A 1.5 kg camera is held at its back by a gimbal's crossbar, and on a tripod for calibration. It needs a mounting plate. Heights run from the camera's underside, and widths from its middle.

- The camera's thin wall has four M3 nuts, 13 mm to each side, at heights of 46 and 132 mm.
- The crossbar has an upright groove, 40.1 mm wide and 8 mm deep. The plate slides in it for balance, and the bar must stay clear of the camera's wall.
- A 1/4-20 screw comes through the bar on the middle line, at 100 mm, and reaches 8 mm past the groove's floor.
- A lever's M4 stud presses on one edge of the plate, anywhere from 35 to 54 mm high.
- Air slots in the wall begin at 150 mm; keep them open.
- Loads reach 2 g. Weight behind the camera upsets the balance.
- 150 a year.

I make the plate 40 mm wide, to slide in the groove, and 9 mm thick. That is 1 mm more than the groove's depth, so the bar clears the camera by 1 mm and the 1/4-20 screw finds 8 mm of thread.

It runs from 30 to 142 mm in height: low enough that the lever still meets a straight edge at 35 mm, and short of the air slots. The four M3 heads lie in 4 mm counterbores, so nothing drags on the groove's floor.

Milled 6061 lets me take weight out where nothing bears. Windows leave solid corners round the screws, a 16 mm band round the tripod thread, and up to 12.5 mm of metal behind the edge where the lever presses. Their 5.2 mm corner radii suit a 10 mm cutter.

The model, in build123d:

```python
"""Camera plate. On the camera's back: y up, z away from the camera. The middle hole is 1/4-20 UNC."""

import math
from build123d import *

BALANCE_Z = -4
CAMERA_AT = (0, -18, -104)  # from the crossing of roll and tilt
TILT_Z = -CAMERA_AT[2]
MOUNT_W, MOUNT_PLATE_T, MOUNT_HOLES = 40, 9, [(x, TILT_Z + z) for x in (-13, 13) for z in (-58, 28)]
CLEAR = {2: 2.4, 2.5: 2.9, 3: 3.4, 4: 4.5}
CUT = Mode.SUBTRACT


def span(size):
    return size if isinstance(size, tuple) else (-size / 2, size / 2)


def raise_sketch(sketch, z, on, mode, draft=0):
    z0, z1 = span(z)
    base = on.offset(z0).location * sketch
    extrude(base, abs(z1 - z0), dir=on.z_dir * math.copysign(1, z1 - z0), taper=draft, mode=mode)


def block(x, y, z, r=0, on=Plane.XY, mode=Mode.ADD, draft=0):
    (x0, x1), (y0, y1) = sorted(span(x)), sorted(span(y))
    with BuildSketch() as face:
        with Locations(((x0 + x1) / 2, (y0 + y1) / 2)):
            RectangleRounded(x1 - x0, y1 - y0, r) if r else Rectangle(x1 - x0, y1 - y0)
    raise_sketch(face.sketch, z, on, mode, draft)


def discs(d, at, z, on=Plane.XY, mode=Mode.ADD):
    with BuildSketch() as face:
        with Locations(*at):
            Circle(d / 2)
    raise_sketch(face.sketch, z, on, mode)


def holes(d, at, z, on=Plane.XY):
    discs(d, at, z, on, CUT)


def counterbored(m, at, z, depth, on=Plane.XY):
    holes(CLEAR[m], at, z, on)
    holes({2: 4.3, 2.5: 5, 3: 6.2, 4: 8}[m], at, (z[0], z[0] + math.copysign(depth, z[1] - z[0])), on)


with BuildPart() as part:
    block(MOUNT_W, (TILT_Z - 74, TILT_Z + 38), (0, MOUNT_PLATE_T), 4)
    for width, y in ((32, (-50, -12)), (32, (4, 22)), (15, (-70, -40)), (15, (10, 34))):
        block(width, (TILT_Z + y[0], TILT_Z + y[1]), (0, MOUNT_PLATE_T), 5.2, mode=CUT)
    counterbored(3, MOUNT_HOLES, (MOUNT_PLATE_T, 0), 4)
    holes(6.35, [(0, TILT_Z + BALANCE_Z)], (0, MOUNT_PLATE_T))

result = part.part
```
